Juice under light pressure must not escape where the removable screen of a tomato strainer locks onto the body. The seal lives in the screen's collar and comes off with it.

Take the collar's flat floor as datum. The room is a ring: outside, the collar's skirt at r = 32.3, with a 1.2 mm bend at the floor; inside, the edge of the screen, whose outside is at r = 26 and which stands 0.2 mm proud of the floor. The floor is flat only from r = 28.3 out to the skirt's bend; nearer the screen it rounds away from the body, at 2.4 mm radius, into the collar's neck. When locked, the body's flat mouth lies 2.7 mm from the floor. That face is unbroken only between r = 26 and r = 30; three gaps interrupt it further out. The collar turns 30 degrees under pressure as it locks, by hand, so the seal must not make this stiff. It is in contact with food and is washed often. 20,000 a year.

A full-width ring squeezed between the faces would make the collar hard to turn. So only a narrow bead touches the mouth: 1.2 mm wide, at r = 29, which keeps it inside the three gaps and, from r = 28.4 outward, backed by the flat of the floor. It stands 3.3 mm from the floor and is squeezed to 2.7 mm, or 18%.

The rest is a flat base 1.5 mm thick, which fills the collar from the screen's edge to the skirt. That locates the bead and covers the corner where pulp would collect. The base's outer edge is rounded by 1.2 mm to sit in the collar's bend.

The material is food-grade silicone of 40 Shore A, soft enough for a hand-turned lock. It is compression moulded, with the parting at the foot of the bead, so that no flash crosses the sealing crown.

The part in OpenSCAD (millimetres):

```openscad
// Gasket. A flat ring that fills the collar from the cone's edge to the skirt, with a bead toward the body.

$fn = 192;

CONE_R0 = 25.5;
CONE_T = 0.5;
COLLAR_R = 33.5;
COLLAR_T = 1.2;
COLLAR_BEND = 1.2;
GASKET_BASE = 1.5;
GASKET_T = 3.3;
BEAD_R = 29;
BEAD_W = 1.2;

bore = CONE_R0 + CONE_T;
rim = COLLAR_R - COLLAR_T;
half = BEAD_W / 2;
crown_r = half - 0.1;

// Points of a quarter arc about c, counterclockwise from angle a
function quarter(c, r, a, steps = 16) =
    [for (i = [0:steps]) c + r * [cos(a + 90 * i / steps), sin(a + 90 * i / steps)]];

rotate_extrude()
    polygon([
        [bore, 0],
        each quarter([rim - COLLAR_BEND, COLLAR_BEND], COLLAR_BEND, -90),
        [rim, GASKET_BASE],
        [BEAD_R + half, GASKET_BASE],
        each quarter([BEAD_R + half - crown_r, GASKET_T - crown_r], crown_r, 0),
        each quarter([BEAD_R - half + crown_r, GASKET_T - crown_r], crown_r, 90),
        [BEAD_R - half, GASKET_BASE],
        [bore, GASKET_BASE]
    ]);
```
